Technicians draw a module out of a rack by this handle while its cable stays plugged in. It holds on to two steel ears in front of the module's nose (x=0, forward negative; z from the nose's underside; mm).

Each ear is 0.4 thick, centred on y ±8.275, from x=-6.8 to -1.4, then stepping out 0.7 toward the nose, z 2 to 7.3, with a 2.6 hole at x=-4.4, z=4.65. The ears move 1.6 forward.

Between the ears a dust cap 14 wide must pass. The cable plug reaches 40 in front of the nose; its 3 mm cable runs on at z=6. Neighbouring modules sit at 21 pitch, and nothing may stand more than 60 in front of the nose.

One finger pulls with up to 30 N, bare or gloved, at room temperature or beside a 70 °C case. We build 200,000 a year.

The finger has to pull beyond the plug, so the handle is a loop: two rails beside the cable and a 1 mm web between 41.7 and 51.6 mm in front of the nose. The web's top is at z = 3.05 and the loop's front bar reaches 3.9, which leaves 0.6 mm under the cable.

TPU bends aside when a plug is fitted and can be moulded straight over the steel. It fills the ears' holes, so the pull doesn't hang on adhesion. Each hole's plug carries 15 N in shear across two faces of 5.3 mm², 1.4 MPa.

The rails are 2.1 x 2.7 mm, which gives about 2.7 MPa of plain tension, before the bending that their wave adds. They stand at least 14.3 mm apart, which passes the dust cap, and 18.6 mm over all, which leaves 2.4 mm to the next handle. Near the nose they grow into blocks up to z = 9 that bury the ears. The blocks end 0.8 mm before the nose, so they never act as its stop. The rails have a shallow wave and the web an oval panel.

The model, in FreeCAD:

```python
"""Pull tab. Moulded over the slider's ears."""

from math import degrees, radians, tan
import FreeCAD as App
import Part
from FreeCAD import Vector

WIDTH, HEIGHT = 18.35, 8.5
NOSE_L, NOSE_STEP = 20, 1.5
NOSE_H = HEIGHT + 2 * NOSE_STEP
DRAFT = 0.5
STRIP = 0.4
BEND_R = 0.4
ARM_Y = (WIDTH - STRIP) / 2
STEP_Z = 7.3
EAR_Z, EAR_END, EAR_HOLE_X, EAR_HOLE = 2, -6.8, -4.4, 2.6
JOGGLE, JOGGLE_X, JOGGLE_ANGLE = 0.7, -0.35, 35
ARM_CORNER_R = 0.2
TAB_W, TAB_FRONT, TAB_REAR, TAB_R, TAB_EDGE_R = 18.6, -51.6, -0.8, 4.6, 0.4
RAIL_W, RAIL_H, RAIL_Z = 2.1, 2.7, 1.2
WAVE_X, WAVE_L, WAVE_H = -32.5, 25, 2.1
BLOCK_X, BLOCK_Z, BLOCK_CHAMFER = -8.3, 9, 1.4
WEB_END, WEB_T = -41.7, 1
OVAL_X, OVAL_L, OVAL_W, OVAL_DEPTH = -45.9, 10.4, 4, 0.2

X, Y, Z = Vector(1, 0, 0), Vector(0, 1, 0), Vector(0, 0, 1)


def lean(depth, angle=DRAFT):
    """What a drafted face gains over that depth."""
    return depth * tan(radians(angle))


def outline(centres, r, z):
    """A closed line around these centres, counterclockwise from +x, at distance r."""
    span = 360 / len(centres)
    arcs = [
        Part.makeCircle(r, Vector(x, y, z), Z, i * span, (i + 1) * span)
        for i, (x, y) in enumerate(centres)
    ]
    edges = []
    for arc, following in zip(arcs, arcs[1:] + arcs[:1]):
        start = arc.valueAt(arc.LastParameter)
        end = following.valueAt(following.FirstParameter)
        edges += [arc, Part.makeLine(start, end)]
    return Part.Wire(edges)


def drafted(centres, r, z0, z1, angle=DRAFT):
    """A prism around these centres that narrows from z0 to z1."""
    end_r = r - lean(abs(z1 - z0), angle)
    return Part.makeLoft([outline(centres, r, z0), outline(centres, end_r, z1)], True, True)


def pad(x0, x1, width, z0, z1, r, angle=DRAFT):
    """A drafted rectangle on the centre line."""
    y = width / 2 - r
    return drafted([(x1 - r, y), (x0 + r, y), (x0 + r, -y), (x1 - r, -y)], r, z0, z1, angle)


def front_edges(part, way):
    """The edges at the part's -x end that run along way."""
    return [
        e for e in part.Edges
        if abs(e.CenterOfMass.x - part.BoundBox.XMin) < 0.01
        and abs(e.tangentAt(e.FirstParameter).dot(way)) > 0.99
    ]


def edges_across(part, x0, x1):
    """The edges between x0 and x1 that cross the centre line."""
    return [e for e in part.Edges if x0 < e.CenterOfMass.x < x1 and abs(e.CenterOfMass.y) < 1]


def nearest_edge(part, point):
    """The edge whose middle is nearest to the point."""
    return min(part.Edges, key=lambda e: e.CenterOfMass.distanceToPoint(point))


def make_ear():
    """The joggled end of the slider's arm, up to where it leaves the pull tab."""
    y0, mid_z = ARM_Y - JOGGLE, (EAR_Z + STEP_Z) / 2
    bend_x = JOGGLE_X - JOGGLE / tan(radians(JOGGLE_ANGLE))
    t = STRIP / 2
    miter = t * tan(radians(JOGGLE_ANGLE / 2))
    points = [
        (EAR_END, y0 - t), (bend_x + miter, y0 - t), (JOGGLE_X + miter, ARM_Y - t),
        (JOGGLE_X - miter, ARM_Y + t), (bend_x - miter, y0 + t), (EAR_END, y0 + t),
    ]
    plan = Part.makePolygon([Vector(x, y, EAR_Z) for x, y in points + points[:1]])
    ear = Part.Face(plan).extrude(Vector(0, 0, STEP_Z - EAR_Z))
    ear = ear.makeFillet(BEND_R, [nearest_edge(ear, Vector(bend_x - miter, y0 + t, mid_z))])
    ear = ear.makeFillet(BEND_R + STRIP, [nearest_edge(ear, Vector(bend_x + miter, y0 - t, mid_z))])
    ear = ear.makeFillet(ARM_CORNER_R, front_edges(ear, Y))
    hole = Part.makeCylinder(EAR_HOLE / 2, WIDTH, Vector(EAR_HOLE_X, 0, mid_z), Y)
    return ear.cut(hole)


def tangent_arc(start, way, end):
    """An arc that leaves its start along way, a unit vector."""
    chord = end - start
    length = chord.Length
    half = way + chord * (1 / length)
    return Part.Arc(start, start + half * (length / half.Length ** 2), end).toShape()


def wave(z):
    """The wave of the pull tab's rails at height z, in the side view, from -x to +x."""
    a, b, c, d = [
        Vector(WAVE_X + step * WAVE_L / 4, 0, z + rise * WAVE_H)
        for step, rise in ((-2, 0), (-1, 0.5), (1, 0.5), (2, 0))
    ]
    crest = Part.Arc(b, Vector(WAVE_X, 0, z + WAVE_H), c).toShape()
    return [tangent_arc(a, X, b), crest, tangent_arc(d, -X, c)]


def lines(*points):
    """Straight edges through these points of the side view."""
    return Part.makePolygon([Vector(x, 0, z) for x, z in points]).Edges


def is_sharp(part, edge):
    """Whether the two faces at this edge meet in a corner."""
    middle = edge.valueAt((edge.FirstParameter + edge.LastParameter) / 2)
    a, b = [
        face.normalAt(*face.Surface.parameter(middle))
        for face in part.Faces if any(edge.isSame(e) for e in face.Edges)
    ]
    return degrees(a.getAngle(b)) > 45


top, inner = RAIL_Z + RAIL_H, TAB_W - 2 * RAIL_W

# Side view: the waved rail, and the block that holds the slider's ear
wave_x0, wave_x1 = WAVE_X - WAVE_L / 2, WAVE_X + WAVE_L / 2
side = wave(RAIL_Z)
side += lines(
    (wave_x1, RAIL_Z),
    (TAB_REAR, RAIL_Z),
    (TAB_REAR - lean(BLOCK_Z), BLOCK_Z - BLOCK_CHAMFER),
    (TAB_REAR - BLOCK_CHAMFER, BLOCK_Z),
    (BLOCK_X / 2, BLOCK_Z),
)
side.append(tangent_arc(Vector(BLOCK_X / 2, 0, BLOCK_Z), -X, Vector(BLOCK_X + 0.2, 0, BLOCK_Z - 0.7)))
side += lines((BLOCK_X + 0.2, BLOCK_Z - 0.7), (BLOCK_X, top), (wave_x1, top))
side += reversed(wave(top))
side += lines((wave_x0, top), (TAB_FRONT - 1, top), (TAB_FRONT - 1, RAIL_Z), (wave_x0, RAIL_Z))
profile = Part.Face(Part.Wire(side))
tab = profile.translated(Vector(0, -TAB_W, 0)).extrude(Vector(0, 2 * TAB_W, 0))
tab = tab.makeFillet(1.2, edges_across(tab, BLOCK_X - 0.1, BLOCK_X + 0.3))
tab = tab.makeFillet(0.7, edges_across(tab, TAB_REAR - BLOCK_CHAMFER - 0.1, 0))

# Plan: a loop that is open toward the module
tab = tab.common(pad(TAB_FRONT, NOSE_L, TAB_W, RAIL_Z - 0.1, NOSE_H, r=TAB_R))
tab = tab.cut(pad(TAB_FRONT + RAIL_W, NOSE_L, inner + 0.1, NOSE_H, 0, r=TAB_R - RAIL_W))
tab = tab.makeFillet(TAB_EDGE_R, [edge for edge in tab.Edges if is_sharp(tab, edge)])

# Finger web with its oval panel
web_x, web_z = TAB_FRONT + RAIL_W / 2, RAIL_Z + RAIL_H / 2
notch_w, web_w = inner + 0.4, TAB_W - RAIL_W
notch = Part.makeBox(RAIL_W * 2, notch_w, RAIL_H, Vector(WEB_END, -notch_w / 2, web_z - RAIL_H / 2))
notch = notch.makeFillet(1.5, front_edges(notch, Z))
web = Part.makeBox(WEB_END + 1.4 - web_x, web_w, WEB_T, Vector(web_x, -web_w / 2, web_z - WEB_T / 2))
web = web.makeFillet(TAB_R - RAIL_W / 2, front_edges(web, Z)).cut(notch)
oval_y, oval_z = (OVAL_L - OVAL_W) / 2, web_z + WEB_T / 2
oval = drafted([(OVAL_X, oval_y), (OVAL_X, -oval_y)], OVAL_W / 2, oval_z, oval_z - OVAL_DEPTH, angle=20)
tab = tab.fuse(web).cut(oval)

# Pockets of the slider's ears
ear = make_ear()
result = tab.cut(ear).cut(ear.mirror(Vector(0, 0, 0), Y))
Part.show(result)
```
